Inside the plinth, a waste hose runs beside the mains supply. I need a barrier so that a leaking hose can never wet the mains side.

Take x to the right and y to the back from the middle of the plinth's floor, and heights from that floor. Mains and USB parts reach x = 6.5. The drain elbow above the hose starts at x = 17 and is 16 mm wide, at y = −78. Foam hangs overhead at 36 mm. The plinth is 363 mm deep inside, and its ends and floor can be sealed with silicone.

The floor is 1.5 mm steel. It has 4.5 mm holes at x = 28, y = 0 and ±140, reached from below, and 8 mm weep holes at x = 55, y = −78 and 160. The 6 mm hose also needs something to be tied to, 25.5 mm up. Expect water, reagent and 70% ethanol. We build 200 a year, with one in each.

Only 10.5 mm is free between the USB socket and the drain elbow, so the barrier has to be a thin upright wall with its foot to one side. A 35 × 35 × 5 mm angle of 6063-T6 does that, sawn to 360 mm and drilled.

The upright leg stands at x = 11 to 16, 1 mm clear of the elbow. It rises to 35 mm, 1 mm under the foam, and gives the hose a flat face to be tied to. The length leaves 1.5 mm at each end, a gap that silicone can bridge.

The foot points toward the hose. A drip from the elbow lands on it and runs off at x = 46, 5 mm short of the weep holes' edges. The screw holes are on that side too, so a leak along a thread comes out under the plinth and not among the mains parts. They are tapped M4 in the 5 mm foot, about 7 turns, and need no nuts.

The model, in CadQuery:

```python
"""Partition, drawn upside down with its outer corner on the y axis.

To fit it, turn it 180 degrees about y and move it to x = 11 on the plinth's floor.
"""

import cadquery as cq

ANGLE_T = 5
ANGLE_HOLES = (-140, 0, 140)
ANGLE_GAUGE = 17
PARTITION = 35
PARTITION_L = 360

leg = PARTITION
length = PARTITION_L
d = 4

angle = (
    cq.Workplane("XZ")
    .polyline(
        [
            (0, 0),
            (-leg, 0),
            (-leg, -ANGLE_T),
            (-ANGLE_T, -ANGLE_T),
            (-ANGLE_T, -leg),
            (0, -leg),
        ]
    )
    .close()
    .extrude(length / 2, both=True)
    .copyWorkplane(cq.Workplane("XY"))
    .pushPoints([(-ANGLE_GAUGE, y) for y in ANGLE_HOLES])
    .hole(d, ANGLE_T)
)

result = angle
```
